- Datum: floor z 0, swing axis x = y = 0; x forward, y left; mm.
- Job: the swinging shoulder of a robot arm, between base reducer and arm reducer.
- Base reducer: face z 259, pilot 199, fourteen M10 on 233, every 22.5° except 90° and 112.5°.
- Above it on the axis: gear, 196 across, z 292–312; bearing 80×100×10 at z 314; seal 60×75×8 at z 325; cable hood at z 343.
- Two motors, 130 square, pilot 110, four M8 on 145: face (0, 125, 375), shaft down with a 62 mm pinion; face (170, 12, 495), shaft right.
- Arm reducer: face y −52, centre (170, 495), pilot 204, fourteen M10 on 240 from 4°.
- Bumper pin, 32 across, at (163, −18.5): 69 kN, 37 below the face.
- Stop block 149 from the arm's axis, angles from forward, up positive: M10 at −90° and −103°, 12 mm dowels at −76° and −96.5°; 76 kN.
- Cable tube, 60 across, up the swing axis to z 340; its hood has two M5 at x −43 and −54, y 0. Cable bracket on the web's right face: two M5 at x 0, z 376 and 365.
- Zero pins, 8 mm: one into the base at (−174, 0), one into the arm 149 above its axis.
- Shoulder torque 2.7 kN m. The 250 kg robot hangs from this piece. 600 yearly.

Two stop blows and the shoulder's peak torque all end in this piece, so it is ductile iron, which gives before it cracks. Sand casting with cores forms the grease rooms; milling finishes the seats.

It is a drum with an upright disc. The drum, 256 mm across, houses the gear, bearing and seal under a 14 mm roof, with a pocket at the side for the pinion. The disc is 268 mm across and 67 mm thick, with the motor on its left face and the reducer on its right, so one cored bore joins shaft and reducer. A web ties disc to drum, with a window for the cables and an M12 thread on top for a lifting eye rated at 340 kg. That rating needs the eye's 30 mm collar flat on the iron, but the web's top is only 21 mm thick and left as cast. So the thread stands in a boss 34 mm across, milled flat about 4 mm above the web. The thread lies at y −34, which keeps the boss 1 mm behind the reducer's face. The boss runs 40 mm down the web: the hole is 30 mm deep, and its thread would otherwise break out of the web's left face, at y −31.

The bumper pin gets a socket 60 mm deep in solid iron, with an M10 thread at its floor, so the pin can be replaced. The stop's dowel holes are reamed to 12.05 mm, so the dowels slide in despite small errors of position.

The model, in build123d:

```python
"""Turret."""

import math
from collections import namedtuple
from functools import cache
from build123d import *

SHOULDER_X, SHOULDER_Z = 170, 495
FRONT, LEFT, UP = Vector(1, 0, 0), Vector(0, 1, 0), Vector(0, 0, 1)
RIGHT = -LEFT
DOWN = -UP
ORIGIN, CUT = Vector(0, 0, 0), Mode.SUBTRACT
STOCK = 3  # machining allowance on castings
LEAD_IN = 0.5  # chamfer on pilots and seats
DRILL_POINT = math.tan(math.radians(20))  # of a 140 degree drill, over its radius
BOND = 0.03  # play of the bearing's seat; the outer ring slides in without compound, and comes out with the base reducer
FLOAT = 0.5  # end room of a bearing that only steadies
RING_CORD, RING_DEPTH = 3, 2.3  # O-rings in faces are squeezed 23%
PITCH = {3: 0.5, 4: 0.7, 5: 0.8, 6: 1, 8: 1.25, 10: 1.5, 12: 1.75, 14: 2, 16: 2}


def plane(at, out, x=None):
    """The plane through a point whose normal points out of the metal."""
    return Plane(at, x_dir=x or (LEFT if abs(Vector(out).X) > 0.1 else FRONT), z_dir=out)


def place(at, out=UP, x=None):
    return plane(at, out, x).location


def polar(r, angle):
    return r * math.cos(math.radians(angle)), r * math.sin(math.radians(angle))


def spread(count, start=0):
    return [start + 360 * k / count for k in range(count)]


def bolt_circle(at, out, d, angles):
    """Points on a circle; an angle means the same place from either side of a joint."""
    u, v = (LEFT, UP) if out.X else (FRONT, UP) if out.Y else (FRONT, LEFT)
    return [Vector(at) + u * a + v * b for a, b in (polar(d / 2, angle) for angle in angles)]


def plan(x, y, z):
    return Vector(x, y, z)


def side(x, z, y):
    return Vector(x, y, z)


def end(y, z, x):
    return Vector(x, y, z)


def corners(u0, u1, v0, v1, r):
    """The four circles of a rounded rectangle."""
    return [(u1 - r, v0 + r, r), (u1 - r, v1 - r, r), (u0 + r, v1 - r, r), (u0 + r, v0 + r, r)]


def outline(circles, view=plan, height=0, inset=0):
    """The face inside a taut line round circles (u, v, r), anticlockwise; a negative r is a hollow."""
    rounds = [(u, v, r - inset) for u, v, r in circles]
    pairs = list(zip(rounds, rounds[1:] + rounds[:1]))
    normals = [math.atan2(b[1] - a[1], b[0] - a[0]) - math.acos((a[2] - b[2]) / math.dist(a[:2], b[:2])) for a, b in pairs]

    def on(c, angle):
        return view(c[0] + c[2] * math.cos(angle), c[1] + c[2] * math.sin(angle), height)

    edges = []
    for (a, b), before, after in zip(pairs, normals[-1:] + normals, normals):
        turn = (after - before) % math.tau - (math.tau if a[2] < 0 else 0)
        edges.append(Edge.make_three_point_arc(on(a, before), on(a, before + turn / 2), on(a, after)))
        edges.append(Edge.make_line(on(a, after), on(b, after)))
    return Face(Wire(edges))


def slab(circles, view, *levels, mode=Mode.ADD):
    """An outline lofted through levels (height, inset); the insets give the draft."""
    return loft([outline(circles, view, *level) for level in levels], ruled=True, mode=mode)


def half_section(profile):
    """The face of points (r, z); a third number rounds that corner."""
    face = Face(Wire.make_polygon([(p[0], 0, p[1]) for p in profile]))
    for r, z, radius in (p for p in profile if len(p) == 3):
        face = face.fillet_2d(radius, [face.vertices().sort_by_distance((r, 0, z))[0]])
    return face


def turned(profile, at=ORIGIN, out=UP, mode=Mode.ADD):
    return revolve(plane(at, out) * half_section(profile), Axis(at, out), mode=mode)


def tube(d, bore, z0, z1, at=ORIGIN, out=UP, mode=Mode.ADD):
    return turned([(bore / 2, z0), (d / 2, z0), (d / 2, z1), (bore / 2, z1)], at, out, mode)


def boss(at, out, d, length, draft=1.5, mode=Mode.ADD):
    """A cast boss whose top, d across, lies at the point."""
    foot = d / 2 + length * math.tan(math.radians(draft))
    return turned([(0, -length), (foot, -length), (d / 2, 0), (0, 0)], at, out, mode)


def blend(part, radius):
    """Rounds the edges where the last feature meets the part."""
    fillet(part.edges(Select.NEW), radius)


Flat = namedtuple("Flat", "name at out width length stock", defaults=[STOCK])
Pocket = namedtuple("Pocket", "name at out width length r stock along", defaults=[STOCK, None])  # along: the way of its width, on a leaning floor
Bore = namedtuple("Bore", "name at out d depth cored fit lead_in", defaults=[0, False, True])
Groove = namedtuple("Groove", "name at out d width depth")
Slot = namedtuple("Slot", "name at out along width length depth")  # round-ended, with flanks that fit a pin; along: the way of its length
Reamed = namedtuple("Reamed", "name points out d depth")
Tapped = namedtuple("Tapped", "name points out d depth pitch drilled", defaults=[None, None])
Seats = namedtuple("Seats", "name points out d stock")


def faced(name, at, out, d, cored=0, stock=STOCK):
    """A round face, cleaned of its stock."""
    return Bore(name, Vector(at) + out * stock, out, d, stock, cored)


def tap_drill(hole):
    """Pitch, drill and drilled depth of a tapped hole."""
    pitch = hole.pitch or PITCH[hole.d]
    return pitch, round(hole.d - pitch + 0.01, 1), hole.drilled or hole.depth + 3 * pitch


def cut_profile(cut):
    """Half the section of a round feature."""
    r = cut.d / 2
    if isinstance(cut, Seats):
        return [(0, 0), (r, 0), (r, cut.stock), (0, cut.stock)]
    if isinstance(cut, Groove):
        return [(r + s * cut.width / 2, z) for s, z in ((-1, 0), (1, 0), (1, -cut.depth), (-1, -cut.depth))]
    if isinstance(cut, Bore):
        return [(0, 0), (0, -cut.depth), (r, -cut.depth), *([(r, -LEAD_IN), (r + LEAD_IN, 0)] if cut.fit and cut.lead_in else [(r, 0)])]
    depth, steps = cut.depth, []
    if isinstance(cut, Tapped):
        _, drill, depth = tap_drill(cut)
        steps, r = [(r, -cut.depth), (drill / 2, -cut.depth)], drill / 2
    return [(0, 0), (cut.d / 2, 0), *steps, (r, -depth), (0, -depth - r * DRILL_POINT)]


def machine(cuts):
    """Takes the machined features off the part being built: faces first, then bores, then holes."""
    faces, bores, holes = [], [], []
    for cut in cuts:
        if isinstance(cut, Flat):
            faces.append(Solid.extrude(Face.make_rect(cut.width, cut.length, plane(cut.at, cut.out)), cut.out * (cut.stock + 1)))
        elif isinstance(cut, Pocket):
            floor = outline(corners(-cut.width / 2, cut.width / 2, -cut.length / 2, cut.length / 2, cut.r))
            faces.append(Solid.extrude(plane(cut.at, cut.out, cut.along) * floor, cut.out * (cut.stock + 1)))
        elif isinstance(cut, Slot):
            mouth = outline([(s * (cut.length - cut.width) / 2, 0, cut.width / 2) for s in (1, -1)])
            holes.append(Solid.extrude(plane(cut.at, cut.out, cut.along) * mouth, -cut.out * cut.depth))
        elif isinstance(cut, (Bore, Groove)):
            bores.append(place(cut.at, cut.out) * Solid.revolve(half_section(cut_profile(cut)), 360, Axis.Z))
        else:
            hole = Solid.revolve(half_section(cut_profile(cut)), 360, Axis.Z)
            holes += [place(p, cut.out) * hole for p in cut.points]
    for batch in filter(None, (faces, bores, holes)):
        add(batch, mode=CUT, clean=False)


Servo = namedtuple("Servo", "size pilot pilot_l pcd screw flange stator brake length shaft shaft_l key end_screw power signal")
M130 = Servo(130, 110, 5, 145, 8, 12, 108, 143, 184, 22, 55, 6, 8, 80, 163)
Cycloid = namedtuple("Cycloid", "d flange pilot pilot_l nose nose_l output face spigot pcd screw angles")
RV1 = Cycloid(250, 62, 199, 10, 0, 0, 176, 73, 0, 233, 10, [a for a in spread(16) if a not in (90, 112.5)])
RV2 = Cycloid(264, 18, 204, 28, 220, 46, 170, 55, 4, 240, 10, spread(14, 4))
Gears = namedtuple("Gears", "module wheel pinion")
GEARS_1 = Gears(2, 96, 29)
RING_BEARING = (80, 100, 10)  # 6816
SEAL_1 = (60, 75, 8)
SHOULDER_DOWEL = (12, 40)
ZERO_PIN = 8
BRACKET_HOLES = (24, 35)


def motor_points(m, at, out, turn=0):
    return bolt_circle(at, out, m.pcd, spread(4, 45 + turn))


def ring_groove(at, out, bore):
    return Groove("O-ring groove", at, out, bore + RING_CORD, 4, RING_DEPTH)


def motor_seat(name, m, at, out, cored, thread, turn=0):
    """Pilot, O-ring groove and four threads for a servo motor's flange."""
    return [Bore(f"{name} pilot", at, out, m.pilot, m.pilot_l + 1, cored, True),
            ring_groove(at, out, m.pilot + 6),
            Tapped(f"{name} screws", motor_points(m, at, out, turn), out, m.screw, thread, None, thread + 2.5)]


def grease_port(name, at, out, length, stock):
    """Seat and M10 x 1 thread for a DIN 908 plug on its DIN 7603 ring."""
    return [Seats(f"{name} seat", [at], out, 18, stock), Tapped(name, [at], out, 10, 12, 1, length)]


TURRET_Z = 259  # underside of the turret
ZERO_1 = Vector(-174, 0, 254)  # pin hole in the base, under the zero lug of axis 1
DRUM_R, DRUM_TOP, SKIRT_R, SKIRT_TOP, ROOF_UNDER = 128, 337, 136, 277, 323
MOTOR_1 = Vector(0, GEARS_1.module * (GEARS_1.wheel + GEARS_1.pinion) / 2, 375)
MOTOR_2 = Vector(SHOULDER_X, 12, SHOULDER_Z)
RV2_AT = Vector(SHOULDER_X, -52, SHOULDER_Z)
DISC_R, DISC_LEFT, DISC_RIM = 134, 15, 11
UPRIGHT = [(SHOULDER_X, SHOULDER_Z, DISC_R), (60, 270, 15), (177, 270, 15)]
WEB = [(85, 590, 10), (34, 590, 9), (-108, 332, 6), (85, 332, 6)]
WINDOW = Vector(0, RV2_AT.Y, 415)  # the harness passes the web here
BEARING_1_Z = 314
SEAL_1_Z = 325
POST_X, POST_Y, POST_Z, POST_W = (67, -80), 172, 274, 17
LUG_R = 149  # zero lugs and stop, from axis 2
STOP_2_SCREWS = (-90, -103)
STOP_2_DOWELS = (-76, -96.5)  # they take the blow in shear
STOP_2_DOWEL_PLAY = 0.05  # they are tight in the block, and slide into the turret
BUMPER_AT = Vector(163, -18.5, TURRET_Z)
BUMPER_CORE_D = 32
BUMPER_SOCKET = 60
HOOD_Z, HOOD_T = 343, 8  # the hood over the cable tube
BRACKET_1 = Vector(-19, 0, HOOD_Z + HOOD_T)  # on the hood's tail
HOOD_HOLES = [(BRACKET_1.X - d, 0) for d in BRACKET_HOLES]
BRACKET_2 = WINDOW + DOWN * 15
EYE_AT, EYE_BOSS_D, EYE_BOSS_L = Vector(44, -34, 603), 34, 40  # seat of the lifting eye, and the boss under it
TURRET_PORTS = [(Vector(SHOULDER_X + 85, 7, SHOULDER_Z), LEFT, 22, 4), (Vector(27, -121, 303), RIGHT, 26, 8),
                (Vector(0, MOTOR_1.Y + 44, 345), LEFT, 14, 4)]
TURRET_CUTS = [
    Flat("underside", (0, 20, TURRET_Z), DOWN, 380, 320),
    Bore("reducer 1 pilot", (0, 0, TURRET_Z), DOWN, RV1.pilot, 25, RV1.pilot - 2 * STOCK, True),
    faced("bearing boss", (0, 0, BEARING_1_Z), DOWN, 130, 56),
    Bore("bearing seat", (0, 0, BEARING_1_Z), DOWN, RING_BEARING[1] + BOND, RING_BEARING[2] + FLOAT, 56, True),
    Bore("inner ring relief", (0, 0, BEARING_1_Z + RING_BEARING[2] + FLOAT), DOWN, 94, 1 - FLOAT, 56),
    Bore("seal seat", (0, 0, SEAL_1_Z), DOWN, SEAL_1[1], SEAL_1[2], 56, True),
    Bore("tube hole", (0, 0, DRUM_TOP - 4), DOWN, SEAL_1[0] + 4, 5, 56),
    Tapped("reducer 1 screws", bolt_circle((0, 0, TURRET_Z), DOWN, RV1.pcd, RV1.angles), DOWN, RV1.screw, 21),
    Bore("bumper socket", BUMPER_AT, DOWN, BUMPER_CORE_D, BUMPER_SOCKET, 0, True),
    Tapped("bumper screw", [BUMPER_AT + UP * BUMPER_SOCKET], DOWN, 10, 18),
    Reamed("zero pin of axis 1", [(ZERO_1.X, 0, TURRET_Z)], DOWN, ZERO_PIN, 18),
    Flat("reducer 2 face", (95, RV2_AT.Y, 503), RIGHT, 430, 330),
    Pocket("stop seat", RV2_AT + (5, 0, -LUG_R), RIGHT, 112, 34, 8),
    Bore("reducer 2 pilot", RV2_AT, RIGHT, RV2.pilot, RV2.pilot_l + 2, RV2.pilot - 14, True),
    Tapped("reducer 2 screws", bolt_circle(RV2_AT, RIGHT, RV2.pcd, RV2.angles), RIGHT, RV2.screw, 20),
    Tapped("stop screws", bolt_circle(RV2_AT, RIGHT, 2 * LUG_R, STOP_2_SCREWS), RIGHT, 10, 22),
    Reamed("stop dowels", bolt_circle(RV2_AT, RIGHT, 2 * LUG_R, STOP_2_DOWELS), RIGHT, SHOULDER_DOWEL[0] + STOP_2_DOWEL_PLAY, SHOULDER_DOWEL[1] / 2 + 1),
    Tapped("bracket screws", [BRACKET_2 + DOWN * d for d in BRACKET_HOLES], RIGHT, 5, 10),
    Reamed("zero pin of axis 2", [RV2_AT + UP * LUG_R], RIGHT, ZERO_PIN, 22),
    faced("motor 2 face", MOTOR_2, LEFT, 200, 70),
    *motor_seat("motor 2", M130, MOTOR_2, LEFT, 70, 16),
    Tapped("post threads", [(x, POST_Y, POST_Z) for x in POST_X], LEFT, 8, 16),
    *[cut for at, out, length, stock in TURRET_PORTS for cut in grease_port("grease port", at, out, length, stock)],
    Pocket("motor 1 face", MOTOR_1, UP, 144, 144, 12),
    *motor_seat("motor 1", M130, MOTOR_1, UP, 70, 21),
    Pocket("hood seat", (-50, 0, HOOD_Z), UP, 36, 32, 5),
    Tapped("hood screws", [(x, y, HOOD_Z) for x, y in HOOD_HOLES], UP, 5, 10.5),
    faced("lifting eye seat", EYE_AT, UP, EYE_BOSS_D + 4),
    Tapped("lifting eye", [EYE_AT], UP, 12, 23),  # DIN 580 M12 lifts 340 kg, with its 30 mm collar flat on the seat
]


@cache
def turret_core():
    with BuildPart() as core:
        mouth, hub = RV1.pilot / 2 - STOCK, BEARING_1_Z - STOCK
        turned([(0, TURRET_Z - 10), (mouth, TURRET_Z - 10), (mouth, TURRET_Z + 18), (105, TURRET_Z + 28), (105, ROOF_UNDER, 5),
                (62, ROOF_UNDER, 3), (60, hub), (28, hub), (28, DRUM_TOP + 5), (0, DRUM_TOP + 5)])
        tube(70, 0, TURRET_Z + 14, MOTOR_1.Z + 10, (0, MOTOR_1.Y, 0))  # room for the pinion
        seat = RV2.pilot / 2 - STOCK
        turned([(0, 10), (seat, 10), (seat, -27), (seat - 4, -27), (seat - 4, -42, 4), (35, -42), (35, -75), (0, -75)], RV2_AT, RIGHT)
    return core.part


@cache
def turret_skin():
    right = RV2_AT.Y - STOCK
    with BuildPart() as upright:
        slab(UPRIGHT, side, (right, 1), (0, 0), (DISC_LEFT, 0.4))
        slab(UPRIGHT, side, (2, DISC_RIM + 1.5), (DISC_LEFT, DISC_RIM), mode=CUT)
        fillet(upright.edges().group_by(Axis.Y)[-1], 3)
        pad = M130.size / 2 + 5
        slab(corners(SHOULDER_X - pad, SHOULDER_X + pad, SHOULDER_Z - pad, SHOULDER_Z + pad, 10), side, (0, -1), (MOTOR_2.Y + STOCK, 0))
        blend(upright, 3)
        slab([(SHOULDER_X + 86, SHOULDER_Z, 17), (SHOULDER_X + 50, SHOULDER_Z, 17)], side, (0, -1), (10, 0))
        blend(upright, 3)
        slab([(205, 326, 5), (134, 326, 5), (134, 293, 5), (186, 293, 5)], side, (right, -1), (-44, 1), mode=CUT)
        # The floor of the recess swells behind the bumper's socket
        loft([outline([(110, 268, 4), (180, 268, 4), (x, z, 4), (110, z, 4)], side, y) for x, z, y in ((226, 345, 0), (193, 290, 11))], ruled=True)
        slab(WEB, side, (right, 0.6), (-31, 0))
        boss(WINDOW + LEFT * 22, LEFT, 48, 30, 4, CUT)
        blend(upright, 3)
        lug = [(SHOULDER_X, SHOULDER_Z + LUG_R, 12), (SHOULDER_X - 16, SHOULDER_Z + 127, 3), (SHOULDER_X + 16, SHOULDER_Z + 127, 3)]
        slab(lug, side, (right, 0.4), (-35, 0))
        blend(upright, 4)
    with BuildPart() as skin:
        turned([(0, TURRET_Z - STOCK), (SKIRT_R, TURRET_Z - STOCK), (SKIRT_R, SKIRT_TOP, 3), (DRUM_R, SKIRT_TOP, 4), (DRUM_R, DRUM_TOP, 6), (0, DRUM_TOP)])
        slab([(0, MOTOR_1.Y, 46), (0, MOTOR_1.Y - 16, 47)], plan, (TURRET_Z - STOCK, 0), (MOTOR_1.Z - 10, 0))
        blend(skin, 4)
        half = M130.size / 2 + 1
        slab(corners(-half, half, MOTOR_1.Y - half, MOTOR_1.Y + half, 8), plan, (MOTOR_1.Z - 18, 0), (MOTOR_1.Z + STOCK, 0))
        for x in POST_X:
            post = corners(x - POST_W / 2, x + POST_W / 2, POST_Z - POST_W / 2, POST_Z + POST_W / 2, 3)
            slab(post, side, (-POST_Y, 0), (0, -3), (POST_Y, 0))
            blend(skin, 3)
        slab([(70, -111, 3), (90, -96, 3), (90, 96, 3), (70, 111, 3)], plan, (POST_Z - 4, 0), (SKIRT_TOP + 4.5, 0))  # steps at the roots of the front posts
        slab([(ZERO_1.X, 0, 12), (-124, -20, 3), (-124, 20, 3)], plan, (TURRET_Z - STOCK, 0), (SKIRT_TOP - 4, 0))  # zero lug of axis 1
        add(upright.part)
        slab([(0, 418, 3), (0, 330, 3), (72, 330, 3)], end, (78, 0), (90, 0))  # gusset
        slab(corners(-64, -36, -12, 12, 4), plan, (DRUM_TOP - 1, -0.5), (HOOD_Z + STOCK, 0))
        blend(skin, 3)
        boss(EYE_AT + UP * STOCK, UP, EYE_BOSS_D, EYE_BOSS_L + STOCK, 0)  # keeps the lifting eye's thread inside the iron
    return skin.part


skin = turret_skin()
core = turret_core()
cuts = TURRET_CUTS

with BuildPart() as link:
    add(skin)
    add(core, mode=CUT)
    machine(cuts)

result = link.part
```
